Eight spacers per robot, 800 a year, keep the pulleys and bearings of its tracks apart on their shafts.

At a drive pulley, the spacer fills the 7 mm between the pulley's side and the inner ring of a 6001 bearing. At an idler it takes the same length between the bearing's inner ring and the side plate, with 0.25 mm left over. That plate is aluminium, and the shaft sits in it in a slot 12.3 mm wide, which runs on past the spacer on both sides. One part should serve both.

The shafts are 12 mm. The bearing's inner ring is 17.1 mm across at its face and the seal starts at 17.7 mm; the spacer must not touch that or the outer ring. A hole of 24.5 mm is the tightest place it passes through. When the robot slews, up to 95 N acts along the shaft. Water and grit reach the part.

Stainless 303 suits this: it machines freely and stands the wet beside a steel bearing. The sleeve is drilled, bored and parted off from bar, and the parted face is then faced, because both ends have to be flat and the length of 7 mm sets the pulley's place.

The outside is 16 mm. That bears on the inner ring and stays 0.85 mm, measured on the radius, inside the seal. The bore is 12.2 mm, so the sleeve slides onto a 12 mm shaft by hand and doesn't locate on it.

Both mouths have a 0.3 mm lead-in. The end faces that remain have about 72 mm², on which 95 N makes 1.3 MPa. At an idler's side plate only the parts above and below the slot bear, about 25 mm² together; 95 N makes 3.8 MPa there, which is still little for aluminium. Both ends are alike, so it can't go in the wrong way round.

The part in build123d (millimetres):

```python
"""Sleeve."""

from build123d import *

SHAFT_D = 12
SLEEVE_D = 16
SLEEVE_LONG = 7
LOW = (Align.CENTER, Align.CENTER, Align.MIN)


def half_section(points):
    """Section of a round piece about z, from (diameter, z) corners."""
    with BuildSketch(Plane.XZ) as section:
        Polygon(*[(d / 2, z) for d, z in points], align=None)
    return section.sketch


def mouth(d, z, way, size=0.5):
    """The lead-in of a bore that opens at z toward way."""
    return half_section([(0, z), (d + 2 * size, z), (d, z - way * size), (0, z - way * size)])


SLEEVE_BORE, SLEEVE_LEAD = SHAFT_D + 0.2, 0.3

with BuildPart() as sleeve:
    Cylinder(SLEEVE_D / 2, SLEEVE_LONG, align=LOW)
    Cylinder(SLEEVE_BORE / 2, SLEEVE_LONG, align=LOW, mode=Mode.SUBTRACT)
    for z, way in ((0, -1), (SLEEVE_LONG, 1)):
        revolve(mouth(SLEEVE_BORE, z, way, SLEEVE_LEAD), axis=Axis.Z, mode=Mode.SUBTRACT)

result = sleeve.part
```
